Twenty magnets have to be carried round a motor shaft and their flux closed behind them, at up to 1.23 N m. With zero at the shaft's collar and distances running backwards, the shaft has a 10.02 mm seat to 9 mm and a key 3 mm wide that rises to 6.2 mm from the axis; the magnets, 39.2 mm inside and 43.2 mm outside, each 15 degrees wide, lie from 5.5 to 18.5 mm with about 0.85 T at their faces, and a spacer ring 1 mm thick and 42.4 mm across needs support behind them. A fixed bearing boss of 23 mm comes in from behind as far as 15.5 mm, fixed parts also bound the space at 22 mm, and 1,500 are needed a year.

Flux needs steel and the boss needs an open back, so this is a cup with its web in front. I turn it from free-cutting steel 11SMnPb30, with hub bore and magnet seat in one chucking so that the air gap stays even. The keyway is broached and the part blackened.

The wall is set by flux. Half of a magnet's 5.65 mm arc at 0.85 T passes through 1.57 mm of steel, which gives 1.5 T. That leaves a 36 mm bore, 6.5 mm clear of the boss all round.

The magnet seat is 39.14 mm, with 0.06 mm for adhesive. At its rear a lip, 40.6 mm across and 1 mm thick, carries the spacer. A 1.5 mm web joins the wall to a 17 mm hub, which stands against the collar. The bore is 10.00 mm, a press of 0.02 mm, and the key backs it up.

The model, in CadQuery:

```python
"""Rotor yoke. A cup that closes the magnets' flux and is open toward the rear bearing.

z runs forward, and the hub meets the shaft's collar at z = -0.5.
"""

import cadquery as cq

EDGE = 0.3
BREAK = 0.2
GLUE_GAP = 0.06  # on the diameter of a bonded seat
SHAFT_END_D = 10
KEY_W = 3
HUB_KEYWAY_H = 1.4
COLLAR_BACK = -0.5
STATOR_BORE = 44
STATOR_FRONT = -6
LAMINATIONS = 26
LAMINATION_T = 0.5
MAGNET_T = 2
AIR_GAP = 0.4
SPACER_T = 1
YOKE_BORE, YOKE_WEB, YOKE_HUB_D, YOKE_LIP_D, YOKE_OVER = 36, 1.5, 17, 40.6, 0.5  # 1.5 T in its wall
YOKE_LIP_T = 1
STACK_L = LAMINATIONS * LAMINATION_T
STATOR_BACK = STATOR_FRONT - STACK_L
YOKE_D = STATOR_BORE - 2 * (AIR_GAP + MAGNET_T)
YOKE_FRONT, YOKE_SHOULDER = STATOR_FRONT + YOKE_OVER, STATOR_BACK - SPACER_T
YOKE_BACK = YOKE_SHOULDER - YOKE_LIP_T

HUB_KEYWAY_TO, HUB_KEYWAY_W = SHAFT_END_D / 2 + HUB_KEYWAY_H, KEY_W + 0.04  # D10

back = cq.Workplane("XY", origin=(0, 0, YOKE_BACK))
front = cq.Workplane("XY", origin=(0, 0, YOKE_FRONT))

# Cup wall and its lip
yoke = (
    back.circle((YOKE_D - GLUE_GAP) / 2)
    .extrude(YOKE_FRONT - YOKE_BACK)
    .faces(">Z")
    .edges()
    .chamfer(EDGE)
    .union(back.circle(YOKE_LIP_D / 2).extrude(YOKE_LIP_T))
    .faces("<Z")
    .edges()
    .chamfer(BREAK)
)

# Inside of the cup
yoke = (
    yoke.cut(back.circle(YOKE_BORE / 2).extrude(YOKE_FRONT - YOKE_WEB - YOKE_BACK))
    .faces("<Z")
    .edges(cq.selectors.RadiusNthSelector(0))
    .chamfer(EDGE)
)

# Hub with its bore and keyway
yoke = (
    yoke.union(front.circle(YOKE_HUB_D / 2).extrude(COLLAR_BACK - YOKE_FRONT))
    .cut(back.circle(SHAFT_END_D / 2).extrude(-YOKE_BACK))
    .faces(">Z")
    .edges()
    .chamfer(EDGE)
    .cut(back.box(HUB_KEYWAY_TO, HUB_KEYWAY_W, -YOKE_BACK, centered=(False, True, False)))
)

result = yoke
```
